We need the outermost of three drive shafts that run one inside the other through a robot's forearm. It takes torque from a gear at the elbow to a reducer at the forearm's tip.

Zero is the rear face of its ball bearing, and forward is positive:
- Gear: bore 50 mm, from −19 to 0, with a 5 mm keyway.
- Ball bearing, 50 × 90 × 20: from 0 to 20. It alone locates the shaft endways.
- Reducer's hub, which carries the front end: internal involute spline, module 1.5, 34 teeth, 25°, from 595 to 625. It is pushed on from the front and must be free to slide.
- The next shaft inward is 36 mm across and turns at its own speed.
- The forearm's bore narrows to 80 mm just ahead of the bearing.

Peak torque is 70 N m both ways, at about 1,100 rpm. The build is 3,000 robots a year, with one shaft in each.

It has to be a tube, as another shaft turns inside it. I start from cold-drawn C45 tube with a 40 mm bore, which leaves 2 mm all round the inner shaft. The 57 mm outside stays as drawn over most of the length, so only the ends are machined.

At the rear, one ground seat of 50.02 mm serves both the gear and the bearing. The step up to 57 mm, at 20, is the bearing's shoulder. The keyway is 3 mm deep and leaves 2 mm above the bore.

At the front are 22 mm of spline teeth, hobbed and hardened, with 0.025 mm of play so that the reducer slides on. A 16 mm neck behind them gives the hob room to run out. At 46.5 mm this neck is the thinnest full ring, yet 70 N m puts only 70,000 × 23.25 / 208,000 = 8 MPa of shear in it.

The part in FreeCAD (millimetres):

```python
"""J4 shaft. z runs forward from the elbow's axis; the ball bearing's rear face, which is the brief's zero, is at z = 243."""

import math
import FreeCAD as App
import Part
from FreeCAD import Vector

PRESS = 0.02  # interference of a ground seat
B6210 = (50, 90, 20)
CHAMFER = 0.5
J4_BEARING_AT = 243
MODULE, TEETH, SPLINE_LENGTH, NECK = 1.5, 34, 22, 16
SPLINE_ANGLE, SPLINE_PLAY = 25, 0.05
KEYS = {5: (14, 3)}  # width: length, depth in the shaft
BORE, START, END = 40, 225, 866
LARGEST = 57
KEY, KEY_AT = 5, 234


def polar(radius, angle):
    return Vector(radius * math.cos(math.radians(angle)), radius * math.sin(math.radians(angle)), 0)


def turned(profile):
    """A profile (radius, height) revolved about the z axis."""
    points = [Vector(r, 0, z) for r, z in profile]
    return Part.Face(Part.makePolygon(points + points[:1])).revolve(Vector(0, 0, 0), Vector(0, 0, 1), 360)


def half_tooth(module, teeth, radius, backlash, angle=20):
    """Half the angle, in degrees, that an involute tooth takes at a radius."""
    pitch, pressure = module * teeth / 2, math.radians(angle)
    here = math.acos(min(1, pitch * math.cos(pressure) / radius))
    return math.degrees((math.pi * module - backlash) / (4 * pitch) + math.tan(pressure) - pressure - math.tan(here) + here)


def key_slot(d, width, along):
    """The room for a round-ended key, up from the floor of the shaft's keyway."""
    length, depth = KEYS[width]
    x, r, half = d / 2 - depth, width / 2, (length - width) / 2
    a, b = Vector(x, -r, along - half), Vector(x, -r, along + half)
    c, e = Vector(x, r, along + half), Vector(x, r, along - half)
    wire = Part.Wire([
        Part.LineSegment(a, b).toShape(),
        Part.Arc(b, Vector(x, 0, along + length / 2), c).toShape(),
        Part.LineSegment(c, e).toShape(),
        Part.Arc(e, Vector(x, 0, along - length / 2), a).toShape(),
    ])
    return Part.Face(wire).extrude(Vector(width, 0, 0))


def spline_flanks(m, teeth):
    """Root, pitch and tip point of each flank of the shaft's teeth."""
    pitch = m * teeth / 2
    radii = (pitch - 1.25 * m, pitch, pitch + m)
    return [[polar(r, 360 * k / teeth + s * half_tooth(m, teeth, r, SPLINE_PLAY, SPLINE_ANGLE)) for r in radii[::-s]] for k in range(teeth) for s in (-1, 1)]


def spline_section(m, teeth):
    flanks = spline_flanks(m, teeth)
    edges = []
    for flank, following in zip(flanks, flanks[1:] + flanks[:1]):
        edges.append(Part.Arc(*flank).toShape())
        edges.append(Part.LineSegment(flank[-1], following[0]).toShape())
    return Part.Face(Part.Wire(edges))


seat = (B6210[0] + PRESS) / 2
shoulder = J4_BEARING_AT + B6210[2]
teeth_end = END - SPLINE_LENGTH
neck_end = teeth_end - NECK
neck = MODULE * (TEETH - 3) / 2
end_radius = MODULE * (TEETH + 2) / 2 - MODULE  # the lead-in is one module wide

# The splined end is left at the largest diameter until the teeth are cut
shaft = turned([
    (BORE / 2, START),
    (seat - CHAMFER, START),
    (seat, START + CHAMFER),
    (seat, shoulder),
    (LARGEST / 2, shoulder),
    (LARGEST / 2, neck_end),
    (neck, neck_end),
    (neck, teeth_end),
    (LARGEST / 2, teeth_end),
    (LARGEST / 2, END - (LARGEST / 2 - end_radius)),
    (end_radius, END),
    (BORE / 2, END),
])

# Room around the teeth, run out into the neck and past the end
bottom, height = teeth_end - 1, SPLINE_LENGTH + 2
teeth = spline_section(MODULE, TEETH).extrude(Vector(0, 0, height + 2))
teeth.translate(Vector(0, 0, bottom - 1))
room = Part.makeCylinder(40, height, Vector(0, 0, bottom)).cut(teeth)
shaft = shaft.cut(room)

result = shaft.cut(key_slot(B6210[0], KEY, KEY_AT))
Part.show(result)
```
